Where a robot's 32 mm braided cable sleeve leaves its cast cable box, this part guides it out without chafing as the arm swings. The box has a flat, painted face; from a datum on it, the face reaches 33.5 mm either way in x, rounded edges included, and 32 mm toward +y. A 36 mm bore slants through the wall. Its axis crosses the face at x = -1.2, y = -0.6, and points along (0.50, 0.37, 0.79). A 0.8 mm gasket lies under the part, and the cast wall can be tapped. A clip inside the box takes the sleeve's pull, so the part only feels it rub. Expect spatter and dust. We build 400 robots a year, with one in each.

The sleeve leans 38° from square to the face, so the part is a flanged guide with a slanted bore. That bore also flares, which would need an angled set-up to machine. Printed in PA12 powder it needs neither tool nor fixture, and nylon is kind to a moving braid.

The bore is a slender cone, and the gap between it and the sleeve grows along the axis from 0.4 mm to 1.8 mm. By itself that gives the sleeve only 2° of room to bend, and on the side away from the lean the bore would meet the top in a bare 54° edge, 0.8 mm from the braid, which would chafe. So the bore's upper rim is rounded to a 3 mm radius and its lower rim to 1 mm, all the way round. A straight bore with a flare above it would have a ridge between the two that crosses both rims; a single cone has none.

The flange is 66 × 62 mm with 5 mm corners, which stays within the face's edges and leaves room for screws outside the long oval mouth. It is 9 mm thick, to give the bore some length. Four M4 screws stand at ±27 and ±25 mm, with their heads sunk so that 3 mm of nylon lies under each. A 1.2 mm chamfer breaks the top edge. With corners of 8 mm radius, the 8 mm pockets of the heads would leave only 1.2 mm of wall there, which the chamfer would take to nothing at the top. The 5 mm corners leave 2 mm below the chamfer and 0.8 mm at the top. The gasket's designer is asked for the same corners.

CAD program (FreeCAD, mm):

```python
"""Harness fitting. z = 0 is its underside, which lies on the gasket, 0.8 mm above the datum on the box's face; x and y are the datum's."""

import FreeCAD as App
import Part
from FreeCAD import Vector

CLEARANCE = {3: 3.4, 4: 4.5, 5: 5.5, 6: 6.6, 8: 9, 10: 11}
HEADS = {3: (5.5, 2.5), 4: (7, 3), 5: (8.5, 4), 6: (10, 5), 8: (13, 6), 10: (16, 8)}  # ISO 4762: head, key
GASKET = 0.8


def holes(places, d, depth, above=0):
    return [Part.makeCylinder(d / 2, depth + above, p - Vector(0, 0, depth)) for p in places]


HARNESS_D = 32
FITTING = (66, 62, 9)
BOLT_D = 4
BOLT_GRIP = 3 + GASKET
BOLT_PLACES = [Vector(u, v, 3 + GASKET) for u in (-27, 27) for v in (-25, 25)]
OUTLET = App.Placement(
    Vector(5, 4, FITTING[2] + GASKET),
    App.Rotation(Vector(1, 0, 0), -25) * App.Rotation(Vector(0, 1, 0), 30),
)  # where the bore's axis leaves the top, measured from the box's face; its slant leads the sleeve clear of the swinging arm
ON_GASKET = App.Placement(Vector(0, 0, GASKET), App.Rotation())
CORNER_R = 5  # larger corners would thin the wall round the screws' heads
RIMS = 1, 3  # the radii of the bore's lower and upper rim, which the braid rubs on

high, r = FITTING[2], HARNESS_D / 2

fitting = Part.makeBox(*FITTING, Vector(-FITTING[0] / 2, -FITTING[1] / 2, 0))
fitting = fitting.makeFillet(CORNER_R, [e for e in fitting.Edges if abs(e.CenterOfMass.z - high / 2) < 0.01])
fitting = fitting.makeChamfer(1.2, [e for e in fitting.Edges if abs(e.CenterOfMass.z - high) < 0.01])

bore = Part.makeCone(r + 0.2, r + 2, 48, Vector(0, 0, -30))  # a single cone, so that no ridge crosses its rims
fitting = fitting.cut(bore.transformed((ON_GASKET.inverse() * OUTLET).toMatrix()))

for z, radius in zip((0, high), RIMS):  # before the screws' holes, while the bore is the only opening in either face
    rim = [
        e for e in fitting.Edges
        if abs(e.CenterOfMass.z - z) < 0.01 and abs(e.CenterOfMass.x) < 20 and abs(e.CenterOfMass.y) < 20
    ]
    fitting = fitting.makeFillet(radius, rim)

places = [ON_GASKET.inverse().multVec(p) for p in BOLT_PLACES]
fitting = fitting.cut(holes(places, CLEARANCE[BOLT_D], BOLT_GRIP))
fitting = fitting.cut(holes(places, HEADS[BOLT_D][0] + 1, 0, high))

result = fitting
Part.show(result)
```
